At the free end of a floating film arm sits a tiny camera, and it needs a seat.

- Datum: the middle of the end seam's front edge, x forward along the arm. The seam is flat film, 0.07 mm thick, from x = -5 to 0 mm, and runs far out to both sides.
- Behind x = -5 mm the film opens above and below the seam, each side at 55° to the arm's axis. It is gas-tight, under 1.5 kPa, and must not be pierced.
- The camera is 12 x 12 mm at its back, weighs 3 g, and looks straight forward. Its back must stand at least 5 mm ahead of the seam.
- The seat may weigh 3 g at most.
- The tip will bump into walls and people.
- Adhesive is allowed on the film. Two a year.

The seam alone is too limp to aim a camera, so the seat has to take its direction from the two inflated slopes behind it. I make it a foam saddle, 26 mm long, 52 mm high and 20 mm along the seam. A V-notch opens backward at the film's own 55° and rests on both slopes. A slit 2 mm wide takes the flat seam, so that it isn't crumpled.

The saddle reaches 6 mm ahead of the seam and ends in a flat face, 20 mm across, for the 12 mm camera. Foam gives way in a bump and has no hard edge against the film. Its volume is about 20 cm³, so any foam lighter than 0.14 g/cm³ keeps it under 3 g.

The whole shape is one outline, cut from 20 mm sheet in a single pass. It needs no mould, and its outer corners are rounded to 1 mm. It is bonded to the slopes.

The part in CadQuery (millimetres):

```python
"""Camera pad. The notch sits on the film's two slopes; the slit takes the seam.

x is forward from the seam's front edge and y is up. z runs along the seam from one side of the pad, so the brief's datum lies at z = 10.
"""

import math
import cadquery as cq

FILM = 0.025  # metallised PET with a heat-seal layer
SEAM = 5  # depth of the end seam, front to back
SEAL_LAYER = 0.01  # on each face of a weld
KNEE_ROW = (75, 178, 100, 20, 39, 1.55, 3)  # a section of the film: the first figure is its distance behind the seam's front edge, the third half its height; the others aren't used here
RAMP_ANGLE = math.degrees(math.atan2(KNEE_ROW[2], KNEE_ROW[0] - SEAM))
PAD_L, PAD_W, PAD_T, PAD_FRONT = 26, 52, 20, 6  # foam saddle over the tip seam

back = PAD_FRONT - PAD_L
wide = (-back - SEAM) * math.tan(math.radians(RAMP_ANGLE)) + FILM + SEAL_LAYER

pad = (
    cq.Workplane("XY")
    .center(PAD_FRONT - PAD_L / 2, 0)
    .rect(PAD_L, PAD_W)
    .extrude(PAD_T)
    .edges("|Z")
    .fillet(1)
)
notch = (
    cq.Workplane("XY")
    .polyline([(back, -wide), (-SEAM, -FILM - SEAL_LAYER), (-SEAM, FILM + SEAL_LAYER), (back, wide)])
    .close()
    .extrude(PAD_T)
)
slit = cq.Workplane("XY").center(-SEAM, 0).rect(2 * SEAM, 2).extrude(PAD_T)

result = pad.cut(notch).cut(slit)
```
